- Job: close the back of a heated shaker cabinet and brace it against swaying sideways.
- Datum: the inner face of the base pan's back, at mid-width, level with the pan's top edge; z up, y backwards.
- Side mouldings: inner faces 440 mm apart, M5 inserts 24 mm forwards at z 133 and 430.
- Base pan: its back has 5 mm holes at x ±200, z −8; its side walls end at z 0.
- An electrical module slides in above, underside at z 451.5.
- A drip tray's rim ends 7 mm forwards of the datum and is sealed to the wall.
- An earth lead arrives at x −150, z 20.
- Load: 150 N of leftover imbalance, to and fro up to 9.2 times a second.
- Air at 65 °C with condensate; must come off for service.
- 400 a year.

A sheet fixed near its four corners is a stiff brace: 150 N over a 440 × 2 mm section is under 0.2 MPa in shear. Strength does not decide the thickness. I take 2 mm, which holds clinch nuts, in aluminium 5052, which does not rust where condensate finds a scratch in the powder coat.

The blank is laser cut and bent twice into a channel. The 38 mm flanges lie against the sides and have 6 mm holes for the M5 screws at both heights. Below z 0 the flanges are cut away, so they stand on the pan's side walls while the web runs 16 mm down inside the pan's back. Two M4 clinch nuts there take screws from outside, so nobody has to reach behind the wall.

The top edge stops 1 mm under the module, which can then slide freely. A 4 mm hole takes the earth stud.

CAD program (OpenSCAD, mm):

```openscad
// Rear wall.

$fn = 96;

DEPTH = 576;
HALF = 220;  // half the distance between the side mouldings' inner faces
BACK = DEPTH / 2;
SILL_Z = 105;
CEILING_Z = 556.5;
SHEET = 2;
CLINCH_4 = 5.4;  // hole for a self-clinching M4 nut
KNOB_Y = 262;
KNOB_Z = 238;
BRACKET_Z = 535;
REAR_Y = BACK - SHEET;
REAR_LAP = 16;
REAR_EARTH = [-150, 125];
LAP_BOLTS = [for (x = [-200, 200]) [x, SILL_Z - REAR_LAP / 2]];
FLANGE_BOLTS_Z = [KNOB_Z, BRACKET_Z];
FLANGE = 38;  // depth of the side flanges
RIGHT = [0, 90, 0];
FORE = [90, 0, 0];

high = CEILING_Z - 1 - SILL_Z + REAR_LAP;
eps = 0.01;

// Holes from each point, along the z axis turned by way.
module drill(points, d, depth, way = [0, 0, 0]) {
    for (p = points)
        translate(p)
            rotate(way)
                translate([0, 0, -eps])
                    cylinder(d = d, h = depth + 2 * eps);
}

// An area from front to back, with its two back corners rounded.
module rounded_back(half, front, back, r) {
    hull() {
        for (s = [-1, 1])
            translate([s * (half - r), back - r])
                circle(r);
        translate([-half, front])
            square([2 * half, 1]);
    }
}

// Sheet of thickness t bent into a U, at an inside radius of t.
module folded(half, depth, t, width) {
    linear_extrude(width)
        difference() {
            rounded_back(half, -depth, 0, 2 * t);
            rounded_back(half - t, -depth - eps, -t, t);
        }
}

module wall() {
    difference() {
        translate([0, 0, -REAR_LAP])
            folded(HALF, FLANGE, SHEET, high);

        // the flanges stand on the pan's sides; the web goes down inside its back
        for (s = [0, 1])
            mirror([s, 0, 0])
                translate([HALF - 7, -FLANGE - eps, -REAR_LAP - eps])
                    cube([7 + eps, FLANGE + 2 * eps, REAR_LAP + eps]);

        drill([for (z = FLANGE_BOLTS_Z) [-HALF, KNOB_Y - REAR_Y, z - SILL_Z]], 6, 2 * HALF, RIGHT);
        drill([for (p = LAP_BOLTS) [p[0], 0, p[1] - SILL_Z]], CLINCH_4, SHEET, FORE);
        drill([[REAR_EARTH[0], 0, REAR_EARTH[1] - SILL_Z]], 4, SHEET, FORE);
    }
}

wall();
```
